Two turning seams at a robot's shoulder need closing against dry chips and dust. Each seam is a 0.6 mm gap between flat aluminium faces.

The standing face has a round groove, 87.4 mm inside, 92.2 outside and 2.3 deep. A foam cord ring, 2 mm thick, lies at the bottom and should end up squeezed by about 30%. Your piece lies on the foam and is pressed against the turning face with about 18 N. It must not leave the groove.

The turning face moves at up to 120°/s, back and forth over less than a turn. The seam runs dry, between 5 and 60 °C, and drag should stay under 0.5 N m. There are two in each arm, so 200 a year.

Running dry on aluminium calls for a slippery plastic. At 120°/s the rubbing speed is only 0.09 m/s, which acetal bears easily. With a friction coefficient of 0.25 the drag is 18 × 0.25 × 0.045 = 0.2 N m.

A flat ring of rectangular section can be cut from 1.5 mm sheet by laser, with no tool to pay for at 200 a year.

The height follows from the foam. Groove and seam together are 2.9 mm deep. Less 1.5 mm of ring, that leaves 1.4 for the 2 mm cord, a squeeze of 30%. The ring then sits 0.9 mm deep in the groove and cannot climb out.

It is 87.8 mm inside and 91.8 outside, so 2 mm wide with 0.2 mm free on either side. Warmed by 40 K, acetal grows about 0.16 mm more in radius than the aluminium, and the ring still moves freely.

The part in CadQuery (millimetres):

```python
"""Shoulder slide ring. Closes a turning seam. The foam ring under it stands still and presses it on the turning link"""

import cadquery as cq

SLIDE_RING = (2, 1.5)
WIPER_GROOVE = (2.4, 2.3)

outside = 85
wiper_radius = outside / 2 + WIPER_GROOVE[0]


def slide_ring_sizes(wiper_radius):
    """Inner and outer diameter."""
    return 2 * wiper_radius - SLIDE_RING[0], 2 * wiper_radius + SLIDE_RING[0]


inner_d, outer_d = slide_ring_sizes(wiper_radius)

result = (
    cq.Workplane("XY")
    .circle(outer_d / 2)
    .circle(inner_d / 2)
    .extrude(SLIDE_RING[1])
)
```
